The battery of a survey drone hangs under the deck and is changed in the field, by hand, several times a day. Design what holds it. Datum: the centre of the deck's underside, y to the tail.

- Pack: 100 wide, 228 long, 82 high, 3.8 kg; its middle is at y = 14. It goes in and out at the rear.
- A 1.5 mm rubber mat lies under it.
- Deck: M4 bolts at (±63, ±58).
- Two straps, 20 mm wide and 1.2 mm thick, pass round pack and holder at y = ±30.
- Room: 144 mm wide and 130 mm deep; an instrument box begins at y = -115.
- Full thrust loads the pack with up to 160 N downward. It must not slide forward or back.
- Outdoors, in drizzle; 50 a year.

One bent sheet can be floor, sides, flanges and end stops together, so I use 2 mm 5052-H32, which takes the 2 mm inside bends. It is cut by laser and bent six times.

The trough is 104 mm wide inside, 2 mm clear of the pack on each side, and 99 mm deep overall. That leaves 13.5 mm above the pack. The rear lip stands only 5.5 mm above the mat, so the pack lifts over it and slides out. The front stop is higher, 20 mm overall, since nothing passes there. Both stand on 70 mm tongues of the floor, with 0.5 mm of play to the pack.

Each side has a window of 100 by 53 mm, which lets the straps in from under the floor and over the pack. But its upper edge lies 9.5 mm below the pack's top, so each strap must also rise through the gap between pack and side. A gap of 1 mm would be 0.2 mm too narrow for it; the 2 mm gap leaves it 0.8 mm of play. The flanges then span 142 mm of the 144 mm allowed. Two 18 mm posts remain beside each window. With the floor's end moment of 1.4 N m they see about 58 MPa, under a third of yield.

Flanges 17 mm wide take the M4 bolts.

CAD program (build123d, mm):

```python
"""Battery cradle. The origin lies on the underside of its floor, 99 mm below the deck's underside; z points up."""

from build123d import *

M2_5 = 2.5
M3 = 3
M4 = 4
M5 = 5
CLEAR = {2: 2.4, M2_5: 2.9, M3: 3.4, M4: 4.5, M5: 5.5}
BATTERY, BATTERY_Y = (100, 228, 82), 14  # 48 cells 21700 in three nested blocks, and the protection board at the rear
CRADLE_T, CRADLE_BEND, CRADLE_W, CRADLE_L, CRADLE_H, CRADLE_FLANGE = 2, 2, 108, 136, 99, 17  # the straps rise in the 2 mm beside the pack
CRADLE_SCREWS = [(x, y) for x in (-63, 63) for y in (-58, 58)]
TONGUE_W, TONGUE_PLAY, FRONT_STOP, REAR_LIP = 70, 0.5, 20, 9  # the pack drops in behind the lip, and the straps keep it down
UP = (Align.CENTER, Align.CENTER, Align.MIN)
CUT = Mode.SUBTRACT
MIDDLE = ((0, 0),)


def bosses(d, start, end, places=MIDDLE, plane=Plane.XY, mode=Mode.ADD):
    """Cylinders square to a plane, between two heights over it."""
    with Locations(plane.offset(min(start, end))), Locations(*places):
        Cylinder(d / 2, abs(end - start), align=UP, mode=mode)


def holes(d, start, end, places=MIDDLE, plane=Plane.XY):
    bosses(d, start, end, places, plane, CUT)


def nearest(sketch, point):
    return sketch.vertices().sort_by_distance(point)[0]


def mirrored(points):
    return [(s * x, y) for s in (1, -1) for x, y in points]


CRADLE_WINDOW, CRADLE_WINDOW_R = (CRADLE_L - 36, CRADLE_H - 46), 10
CRADLE_ENDS = [(BATTERY_Y + side * (BATTERY[1] / 2 + TONGUE_PLAY + CRADLE_T), height) for side, height in ((-1, FRONT_STOP), (1, REAR_LIP))]  # outer face, height

half, t, r = CRADLE_W / 2, CRADLE_T, CRADLE_BEND
with BuildPart() as cradle:
    with BuildSketch(Plane.XZ) as section:
        side = [(half, 0), (half, CRADLE_H - t), (half + CRADLE_FLANGE, CRADLE_H - t), (half + CRADLE_FLANGE, CRADLE_H), (half - t, CRADLE_H), (half - t, t)]
        Polygon(*side, *((-x, z) for x, z in reversed(side)), align=None)
        for corner, radius in ((side[0], r + t), (side[1], r), (side[4], r + t), (side[5], r)):
            fillet([nearest(section, p) for p in mirrored([corner])], radius)
    extrude(amount=CRADLE_L / 2, both=True)
    with BuildSketch(Plane.YZ):
        with Locations((0, CRADLE_H / 2)):
            RectangleRounded(*CRADLE_WINDOW, CRADLE_WINDOW_R)
    extrude(amount=half, both=True, mode=CUT)
    with BuildSketch(Plane.YZ) as tongues:
        (front, stop), (rear, lip) = CRADLE_ENDS
        Polygon((front, 0), (rear, 0), (rear, lip), (rear - t, lip), (rear - t, t), (front + t, t), (front + t, stop), (front, stop), align=None)
        for corners, radius in ((((front, 0), (rear, 0)), r + t), (((front + t, t), (rear - t, t)), r)):
            fillet([nearest(tongues, p) for p in corners], radius)
    extrude(amount=TONGUE_W / 2, both=True)
    holes(CLEAR[M4], CRADLE_H - t, CRADLE_H, CRADLE_SCREWS)

result = cradle.part
```
